- Encloses the optics and electronics at the back of a benchtop instrument and carries its sockets and fans.
- Datum: x from the centreline, y back from the bulkhead's rear face, z from the bench.
- Base plate: 418 wide, underside z 27, rear edge y 129.5; M3 threads there at x 0 and ±150, z 31.
- Bulkhead: M3 screws from the front at x ±202, z 60 and 110.
- Separate lid, 424 wide, 1.5 thick: top at z 353 to y 67.5, then 45° down to y 132.5. M3 screws at x ±203: y 10 on top, and 32 and 63 down the slope.
- Optics inside reach x ±183, y 126.
- Fans 40 x 40, both sides: y 44.5, z 324, screw pitch 32.
- Right wall: DE-9 at z 279, USB B at z 251 and DA-26 at z 207, all y 11.5; M20 power socket at y 28, z 142.5; snap-in plug for an 8 mm hole at y 28, z 167.
- Left wall: 4 mm access hole at y 78, z 226.
- Cable ties, M3, on the back wall: x ±202, z 98 and 220; x -202, z 205.
- Yearly need: 400.

This is a light enclosure with many cut-outs, so it is laser-cut and bent from 1.5 mm steel DC01, then powder coated. Changing a socket then needs only a new cutting file.

A U-shaped wrap, 424 mm wide and 131 mm deep, forms the back and both sides. The back wall rests against the base plate's rear edge, where three screws hold it. The sides clear the plate by 1.5 mm.

The lid needs threads, but 1.5 mm of steel holds only three turns of M3. Flanges 16 mm wide therefore follow the top and the slope and take clinch nuts. Two more flanges at the front, from z 45 to 125, take the nuts for the bulkhead screws. The side walls are relieved 2 mm beyond each end of these flanges so that the bends don't tear.

Slots 3 mm wide let the fans blow out and keep fingers away from the rotors.

CAD program (CadQuery, mm):

```python
"""Rear housing.

x and z are the brief's; y is 336 more, so the bulkhead's rear face lies at y = COVER_DEPTH.
"""

import math
import cadquery as cq

SIDES = (-1, 1)
CLEAR = {2.5: 2.9, 3: 3.4, 4: 4.5, 5: 5.5}  # clearance holes
CLINCH = 4.2  # hole of a self-clinching nut or standoff M3
COVER_DEPTH = 336
SKIN = 1.5
REAR_HALF = 212
REAR_Y = 467
REAR_TOP = 353
REAR_SLOPE = 65
FAN_Y, FAN_Z, FAN_PITCH, FAN_SLOTS = 380.5, 324, 32, (19, 25, 38, 38, 38, 25, 19)
SOCKET_Y, SERIAL_Z, USB_Z, DISPENSER_Z = 347.5, 279, 251, 207
SERIAL, DISPENSER, SHELL = (17.8, 25), (26.1, 33.3), 9.2  # D-sub pin shells E and A (IEC 60807): length and screw pitch; their width
POWER_Y, POWER_Z, PLUG_Z, ACCESS_HOLE = 364, 142.5, 167, (414, 226)
LOOM_SCREWS = [(s * 202, z) for s in SIDES for z in (98, 220)] + [(-202, 205)]
BASE_Z = 27
BASE_TOP = 35
EDGE_Z = (BASE_Z + BASE_TOP) / 2
REAR_SCREWS = (-150, 0, 150)
REAR_TIES = [(s * 202, z) for s in SIDES for z in (60, 110)]

SLOPE_AT = cq.Plane((0, REAR_Y + SKIN - REAR_SLOPE, REAR_TOP), (1, 0, 0), (0, 1, 1))  # its y runs down the slope


def flange(corner, way, a, b, length, t=SKIN):
    """Bent sheet: legs a (towards -x) and b from the outer corner, extruded along way; the inside radius is t."""
    return (
        cq.Workplane(cq.Plane(corner, (-1, 0, 0), way))
        .moveTo(a, 0)
        .lineTo(2 * t, 0)
        .tangentArcPoint((0, 2 * t), relative=False)
        .lineTo(0, b)
        .lineTo(t, b)
        .lineTo(t, 2 * t)
        .tangentArcPoint((2 * t, t), relative=False)
        .lineTo(a, t)
        .close()
        .extrude(length)
    )


front, top, bend = COVER_DEPTH, REAR_TOP - SKIN, 2 * SKIN
knee = REAR_Y + SKIN - REAR_SLOPE + REAR_TOP - (SKIN + bend) * math.sqrt(2)  # y + z along the sloped edge
height = knee - REAR_Y + bend - BASE_Z

# rear wall, bent round into the sides
base = cq.Workplane("XY", origin=(0, front, BASE_Z))
housing = (
    base.box(2 * REAR_HALF, REAR_Y - front, height, centered=(True, False, False))
    .edges("|Z and >Y")
    .fillet(2 * SKIN)
)
inside = (
    base.box(2 * (REAR_HALF - SKIN), REAR_Y - SKIN - front, height, centered=(True, False, False))
    .edges("|Z and >Y")
    .fillet(SKIN)
)
housing = housing.cut(inside)

# side walls with the flanges under the lid
side = [
    (front, BASE_Z),
    (REAR_Y - bend, BASE_Z),
    (REAR_Y - bend, knee - REAR_Y + bend),
    (knee - top + bend, top - bend),
    (front, top - bend),
]
flange_end = knee + bend - top - 2
wall = (
    cq.Workplane("YZ", origin=(REAR_HALF, 0, 0))
    .polyline(side)
    .close()
    .extrude(-SKIN)
    .union(flange((REAR_HALF, flange_end, top), (0, -1, 0), 16, 12, flange_end - front))
    .union(flange(SLOPE_AT.toWorldCoords((REAR_HALF, 78, -SKIN)), (0, -1, 1), 16, 12 - SKIN, 66))
)
housing = housing.union(wall).union(wall.mirror("YZ"))

# front flanges, in a relief of the side walls
relief = cq.Workplane("XY", origin=(0, front, 43)).box(
    2 * REAR_HALF, bend, 127 - 43, centered=(True, False, False)
)
front_flange = flange((REAR_HALF, front, 125), (0, 0, -1), 16, 12, 80)
housing = housing.cut(relief).union(front_flange).union(front_flange.mirror("YZ"))

# fan grilles: upright slots and screw holes through both side walls
across = cq.Workplane("YZ")
for k, length in enumerate(FAN_SLOTS):
    y = FAN_Y + 5.6 * (k - (len(FAN_SLOTS) - 1) / 2)
    housing = housing.cut(across.center(y, FAN_Z).slot2D(length, 3, 90).extrude(REAR_HALF + 1, both=True))
housing = housing.cut(
    across.center(FAN_Y, FAN_Z)
    .rarray(FAN_PITCH, FAN_PITCH, 2, 2)
    .circle(CLEAR[3] / 2)
    .extrude(REAR_HALF + 1, both=True)
)

# sockets
right = cq.Workplane("YZ", origin=(REAR_HALF, 0, 0))
for z, (shell, pitch) in ((SERIAL_Z, SERIAL), (DISPENSER_Z, DISPENSER)):
    opening = (
        right.center(SOCKET_Y, z)
        .rect(SHELL + 2, shell + 2)
        .extrude(-SKIN)
        .edges("|X")
        .fillet(2.3)
    )
    screws = (
        right.pushPoints([(SOCKET_Y, z + s * pitch / 2) for s in SIDES])
        .circle(3.2 / 2)
        .extrude(-SKIN)
    )
    housing = housing.cut(opening).cut(screws)
housing = housing.cut(right.center(SOCKET_Y, USB_Z).rect(11.2, 12.2).extrude(-SKIN))

# power inlet, plug and access hole
housing = housing.cut(right.center(POWER_Y, POWER_Z).circle(20.2 / 2).extrude(-SKIN))
housing = housing.cut(right.center(POWER_Y, PLUG_Z).circle(8 / 2).extrude(-SKIN))
left = cq.Workplane("YZ", origin=(-REAR_HALF, 0, 0))
housing = housing.cut(left.center(*ACCESS_HOLE).circle(4 / 2).extrude(SKIN))

# screw holes in the rear wall, and nut holes for the bulkhead screws in the front flanges
housing = housing.cut(
    cq.Workplane("XZ", origin=(0, REAR_Y, 0))
    .pushPoints([(x, EDGE_Z) for x in REAR_SCREWS] + LOOM_SCREWS)
    .circle(CLEAR[3] / 2)
    .extrude(SKIN)
)
housing = housing.cut(
    cq.Workplane("XZ", origin=(0, front, 0))
    .pushPoints(REAR_TIES)
    .circle(CLINCH / 2)
    .extrude(-SKIN)
)

# lid screws
housing = housing.cut(
    cq.Workplane("XY", origin=(0, 0, REAR_TOP))
    .pushPoints([(s * 203, 346) for s in SIDES])
    .circle(CLINCH / 2)
    .extrude(-2 * SKIN)
)
housing = housing.cut(
    cq.Workplane(SLOPE_AT)
    .pushPoints([(s * 203, y) for s in SIDES for y in (32, 63)])
    .circle(CLINCH / 2)
    .extrude(-2 * SKIN)
)

result = housing
```
